Please draw the support for a small motor that shakes a sweeper's dust filter. It carries the motor on a flat steel bar, 70 mm wide, that lies across the filter.

Datum: the motor's shaft, which lies level along the bar, and its front face. The bar's top is 42 mm below the shaft. The motor is 42 mm in diameter and 70 mm long. On its front it has a 17.5 mm centring spigot, 3 mm high, and two M4 threads 14.5 mm to either side of the shaft, level with it.

An unbalanced weight turns on the shaft, 11 to 23 mm ahead of the front face, and sweeps a radius of 28 mm. At 3,000 rpm it pulls with 87 N, and the bar must feel all of it.

It sits above the filter, in air that the filter has cleaned. 100 a year.

The shaking force turns 50 times a second, so stiffness and fatigue decide this part more than strength. An angle of 3 mm S235, laser-cut and folded once, carries the motor on its upright leg and is welded to the bar by its foot. It is zinc plated with the bar.

The bracket is 52 mm wide, 5 mm more than the motor on each side, and still within the bar. The foot runs back under the motor for 40 mm, which gives long weld seams and keeps the space ahead free for the weight. The motor hangs 18 mm above it.

The weight pulls 15.5 mm ahead of the leg's middle: 87 × 15.5 = 1.35 N m. On the full 52 × 3 section that is 17 MPa, and 36 across the holes, both low for steel even when they alternate.

An 18 mm hole centres the spigot, and two 4.5 mm holes take the screws. The leg ends 24 mm above the shaft.

The model, in build123d:

```python
"""Shaker bracket. The motor's shaft is the z axis, with its front face at z = 0 and its body toward +z; y points down to the bar."""

import math
from build123d import *

PLATE = 3
BEND_R = {1.2: 1.5, 1.5: 1.5, 2: 2.5, 2.5: 3, 3: 3.5, 4: 5}  # inside radius by thickness
CLEAR = {3: 3.4, 4: 4.5, 5: 5.5, 6: 6.6, 8: 9, 10: 11, 12: 13.5, 16: 16.5}
DECK_Z = 480
FILTER_H = 80
BAR_Z = DECK_Z + FILTER_H
SHAKER_Z = BAR_Z + 45
Z = Vector(0, 0, 1)
UP = (Align.CENTER, Align.CENTER, Align.MIN)
CUT = Mode.SUBTRACT


def on(place, points, z=0, under=False):
    """Places of screws at points of a face; under: put in from its other side."""
    return [place * Pos(x, y, z) * Rot(180 * under, 0, 0) for x, y in points]


DATUM = Location()
SHAKER_SCREWS = [(-14.5, 0), (14.5, 0)]


def outline(corners):
    """A face inside corners (x, y) or (x, y, radius)."""
    runs = []
    for before, corner, after in zip(corners[-1:] + corners[:-1], corners, corners[1:] + corners[:1]):
        point, radius = Vector(corner[:2]), corner[2] if len(corner) > 2 else 0
        back, ahead = (Vector(before[:2]) - point).normalized(), (Vector(after[:2]) - point).normalized()
        half = math.radians(back.get_angle(ahead)) / 2
        reach = radius / math.tan(half)
        runs.append([point + back * reach, point + (back + ahead).normalized() * (radius / math.sin(half) - radius), point + ahead * reach] if radius else [point])
    with BuildSketch() as sketch:
        with BuildLine():
            for run, following in zip(runs, runs[1:] + runs[:1]):
                if len(run) == 3:
                    ThreePointArc(*run)
                if (run[-1] - following[0]).length > 1e-6:
                    Line(run[-1], following[0])
        make_face()
    return sketch.sketch


def folded(line, thickness):
    """The section of a folded sheet that lies to the left of line. A third number in a corner is its inside radius."""
    points = [Vector(p[:2]) for p in line]
    ways = [(b - a).normalized() for a, b in zip(points, points[1:])]
    near, far = [], []
    for corner, point, before, after in zip(line, points, ways[:1] + ways, ways + ways[-1:]):
        turn = before.cross(after).Z
        inside = (corner[2] if len(corner) > 2 else BEND_R[thickness]) if abs(turn) > 1e-9 else 0
        other = point + Z.cross(before + after) * (thickness / (1 + before.dot(after)))
        near.append((point.X, point.Y, inside + thickness * (turn > 1e-9)))
        far.append((other.X, other.Y, inside + thickness * (turn < -1e-9)))
    return outline(near + far[::-1])


def rod(diameter, start, end, points=((0, 0),), place=DATUM, mode=Mode.ADD):
    """Cylinders along z of place."""
    with Locations(*on(place, points, start)):
        Cylinder(diameter / 2, end - start, align=UP, mode=mode)


foot = SHAKER_Z - BAR_Z - PLATE
with BuildPart() as bracket:
    with BuildSketch(Plane.YZ):
        add(folded([(-24, -PLATE), (foot, -PLATE), (foot, 40)], PLATE))
    extrude(amount=26, both=True)
    rod(18, -PLATE, 0, mode=CUT)
    rod(CLEAR[4], -PLATE, 0, SHAKER_SCREWS, mode=CUT)

result = bracket.part
```
